Every joint of a small hand-moved control arm turns in two 15 x 28 x 7 mm ball bearings, and this piece holds them in line; 600 are needed a year, for a dry cabin. Along the joint's axis, from the seat at z = 0, the bearings lie at 1.8 to 8.8 and 10 to 17 mm, with a 1.2 mm spacer between their inner rings, while 39 mm rings, bored 28.06 mm to centre on the bearings, fill z = 0 to 3.5 and 16 to 19.5. Four M2 screws run through the whole stack on the diagonals at 16.7 mm radius, a 3 mm hardened stop pin does so at 0 degrees on the same radius, and the worst push tilts the joint with 10.6 N·m.

With 8.2 mm between bearing centres, 10.6 N·m puts 1.3 kN on each. Over a seat 28 mm across and 5.3 mm long that is about 9 MPa, so 6061-T6 is ample and light. What matters is alignment: both seats are turned in one chucking.

They are 28.02 mm in diameter, a slip fit for retaining compound. A press fit would squeeze these thin bearings. A web of 1.2 mm, bored 25.5 mm, parts the outer rings by the same length as the spacer parts the inner ones.

The body is 12.5 mm long, so the bearings stand out by 1.7 mm at one end and 1 mm at the other. They centre the neighbouring rings directly, and no extra pilots are needed.

The stop pin is pressed into a 2.98 mm hole here. The screws have 2.4 mm clearance holes. Three arc windows between them save mass and leave walls of about 1.3 mm.

The part in FreeCAD (millimetres):

```python
"""Bearing housing."""

import math
import FreeCAD as App
import Part
from FreeCAD import Vector

BARREL = 39
RING = 3.5
HOUSING = 12.5
SEAM = 0.2  # edge break at the seams
LEAD = 0.3  # lead-in of the bearing seats
BEARING_WIDTH = 7
BEARING_SEAT = 28.02  # a slip fit for retaining compound
WEB, WEB_BORE = 1.2, 25.5  # between the outer rings
SEAT_START = 1.8
SEAT_END = SEAT_START + 2 * BEARING_WIDTH + WEB
BOLT_RADIUS = 16.7  # housing screws and stop pin
BOLT_ANGLES = (45, 135, 225, 315)
WINDOW_RADIUS, WINDOW_WIDTH, WINDOW_SPAN, WINDOW_ANGLES = 16.75, 2.8, 62, (90, 180, 270)  # lightening
PIN_SEAT = 2.98
M2_CLEAR = 2.4


def polar(radius, angle):
    return Vector(radius * math.cos(math.radians(angle)), radius * math.sin(math.radians(angle)), 0)


def ring_of(radius, angles):
    return [polar(radius, a) for a in angles]


def half_section(points):
    """The half section of a turned piece, from (radius, z, edge break) corners."""
    corners = [Vector(r, 0, z) for r, z in broken(points)]
    return Part.Face(Part.makePolygon(corners + corners[:1]))


def broken(points):
    """Corners that carry a third number are chamfered by it."""
    out = []
    for before, corner, after in zip([points[-1], *points], points, [*points[1:], points[0]]):
        for other in (before, after) if len(corner) > 2 else ():
            share = corner[2] / math.dist(corner[:2], other[:2])
            out.append((corner[0] + (other[0] - corner[0]) * share, corner[1] + (other[1] - corner[1]) * share))
        if len(corner) == 2:
            out.append(corner)
    return out


def arc_slot(radius, width, middle, span):
    start, end = middle - span / 2, middle + span / 2
    inner, outer = radius - width / 2, radius + width / 2
    start_tip = polar(radius, start) + polar(width / 2, start - 90)
    end_tip = polar(radius, end) + polar(width / 2, end + 90)
    arcs = [
        Part.Arc(polar(outer, start), polar(outer, middle), polar(outer, end)),
        Part.Arc(polar(outer, end), end_tip, polar(inner, end)),
        Part.Arc(polar(inner, end), polar(inner, middle), polar(inner, start)),
        Part.Arc(polar(inner, start), start_tip, polar(outer, start)),
    ]
    return Part.Face(Part.Wire([arc.toShape() for arc in arcs]))


def windows():
    return [arc_slot(WINDOW_RADIUS, WINDOW_WIDTH, angle, WINDOW_SPAN) for angle in WINDOW_ANGLES]


HOUSING_SECTION = [
    (BEARING_SEAT / 2, RING, LEAD), (BARREL / 2, RING, SEAM), (BARREL / 2, RING + HOUSING, SEAM), (BEARING_SEAT / 2, RING + HOUSING, LEAD),
    (BEARING_SEAT / 2, SEAT_END - BEARING_WIDTH), (WEB_BORE / 2, SEAT_END - BEARING_WIDTH), (WEB_BORE / 2, SEAT_START + BEARING_WIDTH), (BEARING_SEAT / 2, SEAT_START + BEARING_WIDTH),
]

housing = half_section(HOUSING_SECTION).revolve(Vector(0, 0, 0), Vector(0, 0, 1), 360)
cutters = [Part.makeCylinder(M2_CLEAR / 2, RING + HOUSING, p) for p in ring_of(BOLT_RADIUS, BOLT_ANGLES)]
cutters.append(Part.makeCylinder(PIN_SEAT / 2, RING + HOUSING, Vector(BOLT_RADIUS, 0, 0)))
cutters += [window.extrude(Vector(0, 0, RING + HOUSING)) for window in windows()]
for cutter in cutters:
    housing = housing.cut(cutter)

result = housing
Part.show(result)
```
